Front housing of a hot-swap drive carrier, 200,000 a year. Datum: middle of its 74 × 15 mm face; x right, y inward, z up.

- Handle: 2 mm vertical pin at x 34.4, y 4.5; it covers the face right of x -13 and swings 60°, then needs a stop. Its hub stack is 10.3 high. The hub's claw, 4 high, reaches 5.2 right of the pin's axis when shut, with its back 2 behind that axis. A spring of 0.35 wire round the pin opens the handle; its fixed leg ends at x 34, y 9.4, z 5. A pull puts 290 N on the pin.
- Button: 12.2 × 10.2 at x -21.3, fitted from behind.
- Latch: 2 mm slide at z 0, moving 2 mm in x.
- Light rods: 1.8 diameter at x -34.1, z 0 and ±3.5.
- Shield: 0.1 sheet against y 22. Its finger tips rest 7.2 above and below centre from y 7.9, and at x ±36.6 from y 9.9.
- Rails: 2.2 mm thread-forming screws from behind at (x, z) -30.3, -3.4; -12.1, 3.4; 32.7, 0, entering up to 8.7 mm. Corner ledges at x ±35.15, y 22.95 must hold them beforehand. Tabs above and below, at x ±9.9 to ±13.9 and reaching forward to y 18.3, locate them sideways.
- Air passes right of x -9.

Silver look, V-0.

The pin's 290 N decides the material. Each ear takes 145 N through two ligaments of 1.5 × 2.2 mm: 22 MPa on average and about three times that at the hole. PBT-GF30 V0, at about 130 MPa, bears it, provided no knit line crosses the ear. So I mould the housing along its depth, with slides above and below for the corner hooks' slits and the left screw boss's hollow, and drill both 2.15 mm holes in line afterwards, then paint it.

The ears are 10.6 apart, and behind them a slanted wall stops the handle at 60°. The air tunnel is 41.1 × 11.6 mm. Rooms for button, latch and rods are cored from behind. The finger recesses are 0.3 mm deep above and below, with bevels that lift the tips in during assembly.

Filled plastic snaps badly, so the four corner hooks are freed by slits to 9 mm of length. Bending 0.4 mm then strains them by about 1%. The screw holes taper from 1.95 mm and are 10 deep.

The part in CadQuery (millimetres):

```python
"""Bezel."""

from math import cos, radians, sin, sqrt, tan
import cadquery as cq

DRAFT = 0.5
PLAY = 0.1
EDGE = 0.4
BEVEL = 0.3
SLOPE = tan(radians(DRAFT))
WIDTH, HEIGHT, DEPTH, BACK_Y = 74, 15, 18.2, 22
SEAT_X, SEAT_Y, SEAT_R = -13.3, 2.5, 1.1  # the lever's seat
PIVOT_X, PIVOT_Y, EAR_R, EAR_HOLE = 34.4, 4.5, 2.6, 2.15
EAR_Z = 5.3  # the ears thicken inward to here, to bear a pull on the open lever
TOP_SEAT, TOP_SEAT_Y, SIDE_SEAT, SIDE_SEAT_Y = 7.2, 7, 36.6, 9.2  # recesses in which the fingers' tips slide
LEAD = 0.6  # bevels that lift the tips into these recesses
MOUTH_H, MOUTH_Y = 12.4, 7.7  # room for the lever's sleeve and hub
LAMP_X, LAMP_PITCH, LAMP_D = -34.1, 3.5, 2
LAMPS = [(LAMP_X, k * LAMP_PITCH) for k in (-1, 0, 1)]
FACE_T, POCKET_H, ROOM_H, RIB_H, AIR_H = 1.5, 11.9, 11.4, 11, 11.6
PIPE_ROOM, BUTTON_ROOM, SIDE_ROOM, WALL_X = (-35.2, -32.6), (-27.95, -14.65), (31.9, 35.2), -29.4
NOTCH_FLOOR, SIDE_ROOM_Y, BOSS_Y, BOSS_D, BOSS_CORE = 9.9, 11, 11, 4.4, 2.2
HOOK_Z, HOOK_X, HOOK_Y, HOOK_END = 5.9, 35.35, 23, 24.2
BARB = 0.6
HOOK_FOOT = 14
HOOK_SLOT = 34.7
SCREWS = [(-30.3, -3.4), (-12.1, 3.4), (32.7, 0)]
PILOT_D = 1.95
PILOT_DEPTH = 10
LEVER_OPEN = 60
WINDOW = (-10.8, 30.5)
CLAW_BACK = 2
CLAW_H = 4
LAND = 0.3
WIRE = 0.35
COIL_R = 2.1
LEG_ANGLE = 30
LEG_SLOT = (3, 1.5)
LEG_X = PIVOT_X + (COIL_R + WIRE / 2 - (MOUTH_Y - PIVOT_Y) * sin(radians(LEG_ANGLE))) / cos(radians(LEG_ANGLE))
BUTTON_X, BUTTON_W, BUTTON_H, BUTTON_R, BUTTON_BEVEL, BUTTON_GAP = -21.3, 12.2, 10.2, 0.7, 0.7, 0.2
LATCH_T = 2
LATCH_PLAY = 0.2
BAR = (-30.2, -9)
BAR_Y = 19.1
NOSE_X = -11.8
NOSE_Y = 4.3
FRAME_Y = 13.8
PAIR_PITCH = 23.8
PAIR_W = 18.9
BAND = 2 * PAIR_PITCH + PAIR_W
TAB = (9.8, 14)
LEDGE_Y = 19.2


def across(y):
    """The plane at depth y, with x and z as its axes; it faces the front."""
    return cq.Workplane("XZ", origin=(0, y, 0))


def rounded(width, high, corner):
    """A rectangle with rounded corners."""
    return cq.Sketch().rect(width, high).vertices().fillet(corner)


def core(span, high, floor, mouth, z=0, corner=EDGE):
    """A drafted pocket along y; its sizes hold at the floor."""
    plane = cq.Plane((sum(span) / 2, floor, z), (1, 0, 0), (0, 1 if mouth > floor else -1, 0))
    profile = rounded(span[1] - span[0], high, corner)
    return cq.Workplane(plane).placeSketch(profile).extrude(abs(mouth - floor), taper=-DRAFT)


def block(x, y, z):
    """A box between two x, two y and two z."""
    size = [abs(b - a) for a, b in (x, y, z)]
    return cq.Workplane("XY").box(*size, centered=False).translate((min(x), min(y), min(z)))


def front_cores():
    """In the bezel: the lever's mouth between the ears, the air tunnel, the slot for the spring's leg, and the notch whose slanted wall stops the claw's back."""
    ear = (
        cq.Workplane("XY", origin=(PIVOT_X, PIVOT_Y, EAR_Z))
        .moveTo(-EAR_R, MOUTH_Y)
        .lineTo(-EAR_R, 0)
        .threePointArc((0, -EAR_R), (EAR_R, 0))
        .lineTo(EAR_R, MOUTH_Y)
        .close()
        .extrude(HEIGHT)
    )
    mouth = core((SEAT_X + PLAY, WIDTH), MOUTH_H, MOUTH_Y, 0).cut(ear).cut(ear.mirror("XY"))
    notch = (
        cq.Workplane("XY")
        .box(WIDTH, WIDTH, CLAW_H + 6 * PLAY, centered=(False, False, True))
        .translate((0, CLAW_BACK - WIDTH, 0))
        .rotate((0, 0, 0), (0, 0, 1), LEVER_OPEN)
        .translate((PIVOT_X, PIVOT_Y, 0))
        .intersect(block((0, WIDTH), (MOUTH_Y, NOTCH_FLOOR), (-HEIGHT, HEIGHT)))
    )
    return [mouth, core((WINDOW[0] + 2 * PLAY, WINDOW[1]), AIR_H, BACK_Y, SEAT_Y),
            block((LEG_X - LEG_SLOT[0], LEG_X), (MOUTH_Y, NOTCH_FLOOR), (EAR_Z - LEG_SLOT[1], EAR_Z)), notch]


def boss_core():
    """From below the bezel: it hollows the left screw's boss behind the face"""
    plane = cq.Plane((SCREWS[0][0], (FACE_T + BOSS_Y) / 2, SCREWS[0][1] + BOSS_CORE / 2), (1, 0, 0), (0, 0, -1))
    return cq.Workplane(plane).placeSketch(rounded(BOSS_CORE, BOSS_Y - FACE_T, EDGE)).extrude(HEIGHT / 2, taper=-DRAFT)


def hook_room():
    """Behind the bezel: what sets the four snap hooks free of its side walls."""
    return core((-WIDTH, WIDTH), 2 * HOOK_Z, HOOK_FOOT, HOOK_END + 1).cut(
        block((-HOOK_SLOT, HOOK_SLOT), (0, DEPTH), (-HEIGHT, HEIGHT)))


half, tip, slide = WIDTH / 2, HOOK_X - BARB, LATCH_T + LATCH_PLAY
side = [(half, SIDE_SEAT_Y), (SIDE_SEAT, SIDE_SEAT_Y), (SIDE_SEAT - (HOOK_END - SIDE_SEAT_Y) * SLOPE, HOOK_Y + EDGE), (HOOK_X + BARB, HOOK_END),
        (HOOK_X, HOOK_END), (tip, HOOK_Y + LAND), (tip, HOOK_Y), (HOOK_X, HOOK_Y), (HOOK_X - PLAY, HOOK_FOOT),
        (HOOK_SLOT, HOOK_FOOT), (HOOK_SLOT, LEDGE_Y), (TAB[1], LEDGE_Y), (TAB[1], DEPTH), (TAB[0], DEPTH), (TAB[0], LEDGE_Y)]  # notches locate the rails' tabs
plan = (
    cq.Workplane("XY")
    .moveTo(-half + PLAY, 0)
    .lineTo(SEAT_X, 0)
    .lineTo(SEAT_X, SEAT_Y - SEAT_R)
    .tangentArcPoint((SEAT_X + SEAT_R, SEAT_Y), relative=False)
    .lineTo(PIVOT_X - sqrt(EAR_R**2 - (PIVOT_Y - SEAT_Y) ** 2), SEAT_Y)
    .threePointArc((PIVOT_X, PIVOT_Y - EAR_R), (half, PIVOT_Y))
)
for x, y in side + [(-x, y) for x, y in side[::-1]]:
    plan = plan.lineTo(x, y)
bezel = plan.close().extrude(HEIGHT / 2, both=True)
flanks = bezel.edges("not |Z").filter(lambda e: e.Length() > EAR_R and abs(e.Center().x) > HOOK_X + PLAY)
front_edges = bezel.faces("<Y").edges("not >X")
bezel = bezel.newObject(flanks.vals() + front_edges.vals()).fillet(BEVEL)

# The side walls end short of the four snap hooks; the inner walls run on to bear the shield
bezel = bezel.cut(hook_room())
bezel = bezel.union(core((sum(PIPE_ROOM) / 2, SCREWS[2][0] + BOSS_D / 2), RIB_H, BACK_Y, HOOK_FOOT))

# The fingers' recess above and below, and the bevels that lead their tips onto the walls
recess = (
    cq.Workplane("YZ")
    .polyline([(TOP_SEAT_Y, HEIGHT), (TOP_SEAT_Y, TOP_SEAT), (DEPTH, TOP_SEAT), (LEDGE_Y, TOP_SEAT - LEAD), (LEDGE_Y, HEIGHT)])
    .close()
    .extrude(BAND / 2 + 2 * PLAY, both=True)
)
bezel = bezel.cut(recess).cut(recess.mirror("XY"))
lead = (
    cq.Workplane("XY")
    .polyline([(SIDE_SEAT - LEAD, HOOK_FOOT), (SIDE_SEAT, HOOK_FOOT - 2 * LEAD), (SIDE_SEAT, HOOK_FOOT)])
    .close()
    .extrude(HOOK_Z - PLAY, both=True)
)
bezel = bezel.cut(lead).cut(lead.mirror("YZ"))
for tool in [*front_cores(), boss_core()]:
    bezel = bezel.cut(tool)
boss_x, boss_z = SCREWS[1]
bezel = bezel.union(
    across(BACK_Y)
    .moveTo(boss_x, boss_z - BOSS_D / 2)
    .threePointArc((boss_x + BOSS_D / 2, boss_z), (boss_x, boss_z + BOSS_D / 2))
    .close()
    .extrude(BACK_Y - BOSS_Y, taper=DRAFT)
)

# Cored from behind: rooms for the pipes, the button and the latch, and the screws' pilot holes
bezel = bezel.cut(core(PIPE_ROOM, ROOM_H, FACE_T, BACK_Y)).cut(core(BUTTON_ROOM, POCKET_H, FACE_T, BACK_Y))
boss_top = SCREWS[0][1] + BOSS_D / 2  # over the left screw's boss the pipes' room is wider
bezel = bezel.cut(core((PIPE_ROOM[0], WALL_X), ROOM_H / 2 - boss_top, FACE_T, BACK_Y, (ROOM_H / 2 + boss_top) / 2))
for s in (1, -1):
    bezel = bezel.cut(core(SIDE_ROOM, (ROOM_H - BOSS_D) / 2, SIDE_ROOM_Y, BACK_Y, s * (ROOM_H + BOSS_D) / 4))
for span, front in (((BUTTON_X, NOSE_X), NOSE_Y - LATCH_PLAY), ((LAMP_X, BUTTON_X), FRAME_Y - PLAY / 2), ((BUTTON_X, BAR[1]), BAR_Y - PLAY / 2)):
    bezel = bezel.cut(core(span, slide, front, BACK_Y, corner=PLAY))
bezel = bezel.cut(across(BACK_Y).pushPoints(SCREWS).circle(PILOT_D / 2).extrude(PILOT_DEPTH, taper=DRAFT))

# Face: lamp windows and the button's bevelled opening
bezel = bezel.cut(across(FACE_T).pushPoints(LAMPS).circle(LAMP_D / 2).extrude(FACE_T))
bezel = bezel.cut(
    cq.Workplane("XZ", origin=(BUTTON_X, FACE_T, 0))
    .placeSketch(rounded(BUTTON_W + 2 * BUTTON_GAP, BUTTON_H + 2 * BUTTON_GAP, BUTTON_R + BUTTON_GAP))
    .extrude(FACE_T)
)
around_button = cq.selectors.BoxSelector(
    (BUTTON_X - BUTTON_W / 2 - 1, -1, -BUTTON_H / 2 - 1),
    (BUTTON_X + BUTTON_W / 2 + 1, 1, BUTTON_H / 2 + 1),
)
bezel = bezel.faces("<Y").edges(around_button).chamfer(BUTTON_BEVEL)
bezel = bezel.cut(cq.Workplane("XY").center(PIVOT_X, PIVOT_Y).circle(EAR_HOLE / 2).extrude(HEIGHT, both=True))

result = bezel
```
